This part carries the two charging contacts at the tail of a robot and insulates them from the steel chassis, at 29 V and 20 A.

It mounts from inside on a 3 mm steel wall, and the contacts have to face outward through it. The datum is the point midway between the contacts, on the wall's inner face. The contacts sit at ±25 mm, level, with 20 mm heads, 2 mm thick, and 8 mm shanks that are drawn up by nuts from inside. The head faces should stand 11 mm out from the datum face. The wall gets M4 nuts at (±55, ±11) and an opening to suit you. Inside, there's room for 26 mm below the centre and 24 above.

If the robot drives on against its dock, the contacts together take 320 N inward. 300 a year.

The block needs to insulate, stay flat under the nuts and pass through a wall. I mill it from 20 mm FR4 glass-epoxy sheet, rated UL 94 V-0: it insulates, absorbs little water and puts itself out, and 300 a year would not repay a mould. Acetal bar would cut more cleanly, but it burns readily and doesn't put itself out, and a worn or loose contact can overheat at 20 A. The glass wants carbide cutters, and its dust must be drawn off at the mill.

The flange, 130 × 40 × 8 mm, lies against the wall's inner face. From it a boss of 86 × 28 mm stands 9 mm out through the wall, with 8 mm corners that a cutter leaves easily. The 2 mm contact heads then end at 11 mm. The boss lines the opening and keeps the heads about 7 mm from the steel; they are 30 mm apart.

A push on the dock pulls the flange off the wall. Each contact takes 160 N, 12 mm from the boss's edge to the screws: 1,920 Nmm over a 40 × 8 mm section is 4.5 MPa, low for FR4 with its glass layers along the flange.

The shanks pass through 8.2 mm holes and the screws through 4.5 mm ones.

The model, in FreeCAD:

```python
"""Dock block, milled from FR4 glass-epoxy sheet rated UL 94 V-0. z = 0 is the flange's back; the datum on the wall's inner face lies at z = 8, and Z points out through the wall."""

import FreeCAD as App
import Part
from FreeCAD import Vector


def grid(xs, ys):
    return [(x, y) for x in xs for y in ys]


def four(x, y):
    return grid((-x, x), (-y, y))


CLEAR = {2: 2.4, 3: 3.4, 4: 4.5, 5: 5.5, 6: 6.6, 8: 9}  # ISO 273 medium
DOCK_BASE = (130, 40, 8)
DOCK_BOSS = (86, 28, 9)
DOCK_SCREWS, DOCK_PINS, DOCK_R = four(55, 11), grid((-25, 25), (0,)), 8
CONTACT_HOLE = 8.2


def holes(z, points, d, depth):
    """Holes sunk from a face, against its normal."""
    return [Part.makeCylinder(d / 2, depth, Vector(x, y, z - depth)) for x, y in points]


w, h, t = DOCK_BASE
block = Part.makeBox(w, h, t, Vector(-w / 2, -h / 2, 0))

boss_w, boss_h, boss_t = DOCK_BOSS
boss = Part.makeBox(boss_w, boss_h, boss_t, Vector(-boss_w / 2, -boss_h / 2, t))
corners = [e for e in boss.Edges if abs(e.CenterOfMass.z - (t + boss_t / 2)) < 1e-6]
boss = boss.makeFillet(DOCK_R, corners)

block = block.fuse(boss).removeSplitter()
block = block.cut(
    holes(t, DOCK_SCREWS, CLEAR[4], t)
    + holes(t + boss_t, DOCK_PINS, CONTACT_HOLE, t + boss_t)
)

result = block
Part.show(result)
```
